A small robot stands on two drive wheels and two ball castors. The rear castor must give way upward by 7 mm, so that the wheels keep their grip on uneven carpet. This part carries that castor and slides.

Heights are from the top of the 4 mm base plate, with the castor on level floor. The plate has a 46 mm hole. Above it stands a fixed aluminium guide with a 52 mm bore and a ceiling at 48 mm. The castor has a cup 36 mm across and 19.7 mm tall, to be pressed in, and a rim 45 mm across whose upper face lies at -5.2 mm.

A coil spring, 28 mm outside, stands under the ceiling. It is 30 mm long at rest, pushing with 49 N, and 23 mm when pushed in, with 60 N.

The part must stop solidly at both ends of its travel, can't be oiled because of carpet fibres, and must never drop the castor. Four a year.

No oil and an aluminium guide point to acetal, which slides dry. At four a year it is turned from rod, with the running face and the castor's seat in one chucking so that they share an axis.

The body is 51.7 mm across, 0.3 mm less than the bore, and 41 mm long, which limits its tilt to about 0.4 degrees. Below it a 44 mm neck passes through the plate, and the shoulder between them rests on the plate as the lower stop. The top edge ends 7 mm under the ceiling and is the upper stop.

The castor's seat is 35.94 mm across and 20 mm deep, a light press. Acetal creeps and the press will loosen, so an M3 set screw through the wall holds the cup too. The spring sits in a 29 mm pocket, 23 mm deep, over a 3.2 mm web. A 12 mm hole in the web lets air out as the cup goes in.

The part in FreeCAD (millimetres):

```python
"""Plunger, upright. z = 0 is its lower end, 5.2 below the base plate's top.

BOTTOM_Z and FLOOR_Z (the plate's underside and top), CASTOR_Z and PLUNGER_TOP are heights over the carpet.
"""

import FreeCAD as App
import Part
from FreeCAD import Vector

PLATE_T = 4
BOTTOM_Z = 11
FLOOR_Z = BOTTOM_Z + PLATE_T
CUP_D = 36
CASTOR_Z = 9.8
PLUNGER_NECK, PLUNGER_D, PLUNGER_TOP = 44, 51.7, 56
SPRING_D = 28
SPRING_POCKET = 23
UP = Vector(0, 0, 1)
REAR = Vector(0, 1, 0)


def turned(points):
    """Revolves an outline of (radius, z) about z."""
    outline = [Vector(x, 0, z) for x, z in points]
    section = Part.Face(Part.makePolygon(outline + outline[:1]))
    return section.revolve(Vector(0, 0, 0), UP, 360)


PLUNGER_H, PLUNGER_STEP = PLUNGER_TOP - CASTOR_Z, FLOOR_Z - CASTOR_Z
PLUNGER_CUP, PLUNGER_CUP_DEEP, PLUNGER_VENT = CUP_D - 0.06, 20, 12  # the castor's cup is pressed in
PLUNGER_TAP = Vector(0, PLUNGER_D / 2, PLUNGER_CUP_DEEP / 2)  # a set screw keeps it there when the acetal has crept

r, cup, pocket, seat = PLUNGER_D / 2, PLUNGER_CUP / 2, SPRING_D / 2 + 0.5, PLUNGER_H - SPRING_POCKET
plunger = turned([(cup + 0.5, 0), (PLUNGER_NECK / 2, 0), (PLUNGER_NECK / 2, PLUNGER_STEP), (r, PLUNGER_STEP), (r, PLUNGER_H - 1), (r - 1, PLUNGER_H), (pocket, PLUNGER_H), (pocket, seat),
                  (PLUNGER_VENT / 2, seat), (PLUNGER_VENT / 2, PLUNGER_CUP_DEEP), (cup, PLUNGER_CUP_DEEP), (cup, 0.5)])
plunger = plunger.cut(Part.makeCylinder(3 / 2, r - cup + 2, PLUNGER_TAP + REAR, -REAR))  # tapped

result = plunger
Part.show(result)
```
